Job: close the gap between a round robot's lower body and the floor, all the way round, against shoes and mops.

Datum: the robot's axis and the underside of its chassis plate, a disc of radius 246 mm, 39 mm above the floor. Angles count from the front.

- The body band above has radius 260 mm; its lower edge is at +59.6. Meet it flush.
- Six M4 screws come from below at radius 238, at 30°, 90° and so on, through the plate into posts.
- Wheels at 60°, 180° and 300°: 150 mm across, centres at +36, outer faces 234 from the axis.
- Caster flanges at 0°, 120° and 240° reach radius 245.5, 4 mm below the plate.
- Cliff sensors beside the wheels look outward from radius 240, 4.5 mm below the plate, dipping 20°.
- On entering a ramp the floor rises 12 mm under the edge.
- 1,000 a year; removable for wheel changes.

Wheels, casters and sensor beams all need the underside open, so this is a ring with six lugs and no floor. At 1,000 a year a moulding pays. ABS takes kicks and can be moulded in black, which hides scuffs.

The wall is about 3 mm thick and widens from radius 249 at the foot to 260 at the top. That meets the band, with a 0.6 mm seam, and gives the draft to leave the mould.

The foot turns inward only to radius 246: 0.5 mm clear of the caster flanges and about 3 mm clear of the wheels' corners. It ends 3 mm below the plate, some 4 mm above the centre of the sensors' beams and 36 mm above the floor, so the ramp stays clear too.

The lugs are 3 mm thick, lie under the plate and have 4.5 mm holes. Six screws free the whole ring.

The model, in build123d:

```python
"""Apron."""

from functools import cache
from math import cos, radians, sin, tan
from build123d import *

CLEAR = {3: 3.4, 4: 4.5, 5: 5.5, 6: 6.6}
SHELL = 3
CHASSIS_R = 246
CHASSIS_Z = 39
BASE_R = 260
APRON_Z = 36
BAND_Z = 98
POST_R = 238
POST_ANGLES = range(30, 360, 60)
X = Vector(1, 0, 0)
Y = Vector(0, 1, 0)
SPIN = Plane(origin=(0, 0, 0), x_dir=-Y, z_dir=-X)  # radius and height of a body of revolution


def polar(r, angle):
    return r * cos(radians(angle)), r * sin(radians(angle))


def outline(*path):
    """A face through corners; a list between two corners holds a point of an arc, or the points of a spline."""
    edges, start, between = [], path[0], []
    for step in (*path[1:], path[0]):
        if isinstance(step, list):
            between = step
            continue
        points = [Vector(p) for p in (start, *between, step)]
        edges.append(Edge.make_spline(points) if len(points) > 3 else Edge.make_three_point_arc(*points) if between else Edge.make_line(*points))
        start, between = step, []
    face = Face(Wire(edges))
    return face if face.normal_at().Z > 0 else -face


def spun(*path):
    return Solid.revolve(SPIN * outline(*path), 360, Axis.Z)


def rounded(points, radius):
    face = outline(*points)
    return face.fillet_2d(radius, face.vertices())


def rod(d, start, end, draft=0):
    """A round along z, d across at its start, that widens by its draft."""
    return spun((0, start), (d / 2, start), (d / 2 + abs(end - start) * tan(radians(draft)), end), (0, end))


def drill(d, depth):
    add(rod(d, 0, -depth), mode=Mode.SUBTRACT)


POST_AT = [polar(POST_R, a - 90) for a in POST_ANGLES]


@cache
def make_apron():
    """Black ring round the chassis plate, on six lugs under it. Here z counts from the floor, so the plate's underside is at 39; the front is at -Y."""
    with BuildPart() as apron:
        revolve(SPIN * outline((CHASSIS_R, APRON_Z), (249, APRON_Z), [(252.2, APRON_Z + 1.2)], (254, APRON_Z + 4), [(258.3, 66)], (BASE_R, BAND_Z),
                               (BASE_R - SHELL, BAND_Z), [(255.3, 66)], (251.2, APRON_Z + 5), (249, CHASSIS_Z), (CHASSIS_R, CHASSIS_Z)), Axis.Z)
        with BuildSketch(Plane.XY.offset(APRON_Z)):
            with PolarLocations(POST_R, len(POST_ANGLES), POST_ANGLES[0] - 90):
                add(rounded([(-8, -12), (10, -20), (10, 20), (-8, 12)], 1))
        extrude(amount=SHELL)
        with Locations(*[(x, y, CHASSIS_Z) for x, y in POST_AT]):
            drill(CLEAR[4], SHELL)
    return apron.part


result = make_apron()
```
